Two of these carry a glass lifter's frame from its mast, one on each side, and swing as the pane tilts from flat to upright.

Take the pin in the yoke as origin, with X towards the pin in the mast.
- Pins: at 0 and at X 232.7 mm. Each has a 15.98 mm end, 11 mm long, behind a shoulder. A nut must clamp the link hard against that shoulder, so that pin and link turn together.
- Latch: a plunger with an M24 × 2 body, at X 104.9, Y 44.5 mm, square to the link. Only the left side has one, but we want a single part number. With the pane flat, it loads that link sideways with up to 5 kN, across the line to the yoke's pin.
- Boxes: with the pane upright, the boxes on the frame turn past the link. Their nearest edge comes to X 98, Y −8 mm.

At worst each link pulls with 10.4 kN, with the pane upright. It is exposed to rain. We need 400 a year, and machining time is short.

The latch sits 44.5 mm off the line between the pins, so the link is bent: one 50 mm wide band runs from each pin to the latch. The inner corner has a 20 mm fillet. The bend also keeps the link 20 mm clear of the boxes, which a straight band of that width would hit.

The bend costs strength, and the latch hole sits right in it. There the 10.4 kN pull acts about 42 mm off the section's middle. Bending gives some 80 MPa and the direct pull 30, so about 110 MPa in 12 mm plate. S355 has a factor of three. With the pane flat, the latch's 5 kN bends the knee with some 310 N m, less than the 430 of the upright pull, and the pull then works against it.

The 12 mm also suits the pins: their seats are 11 mm long, so the nut bears on the link and not on the end of the seat. The pin holes are reamed to 16 mm for a close fit.

The outline is laser-cut. Each pair is then reamed and tapped together in one jig, so both links have the same length and the frame doesn't twist. Both get the latch thread. Against the rain they are painted last, with the pin holes, the thread and the faces clamped at the pins masked: paint there would spoil the fit and let the nuts work loose. The right link's thread stays empty, so it is brushed with paint once the link is fitted.

The part in build123d (millimetres):

```python
"""Tilt link. From its pin in the yoke along X; the tilt latch screws into its knee."""

import math
from build123d import *

MAST_Y = -95
LONG_MAST, LONG_YOKE = (MAST_Y, 290), (72, 128)  # the link's pins, as (y, z) on the lifter with the pane flat
LINK_THICK = 12
LINK_WIDTH = 50
LINK_FILLET = 20
LINK_HOLE = 16
LATCH_R, LATCH_LEAD = 114, 23  # the tilt latch sits in the left link's knee; the knee keeps the links 20 from the boxes as these turn past
LATCH_THREAD = 24


def polar(centre, radius, angle):
    return centre[0] + radius * math.cos(math.radians(angle)), centre[1] + radius * math.sin(math.radians(angle))


LONG_LINK = math.dist(LONG_YOKE, LONG_MAST)
KNEE = polar((0, 0), LATCH_R, LATCH_LEAD)

ends = [(0, 0), (LONG_LINK, 0)]
with BuildPart() as link:
    with BuildSketch() as outline:
        for end in ends:
            SlotCenterPoint((Vector(end) + Vector(KNEE)) / 2, end, LINK_WIDTH)
        fillet(outline.vertices().sort_by_distance((KNEE[0], KNEE[1] - LINK_WIDTH / 2, 0))[0], LINK_FILLET)
        with Locations(*ends):
            Circle(LINK_HOLE / 2, mode=Mode.SUBTRACT)
        with Locations(KNEE):
            Circle(LATCH_THREAD / 2, mode=Mode.SUBTRACT)
    extrude(amount=LINK_THICK)

result = link.part
```
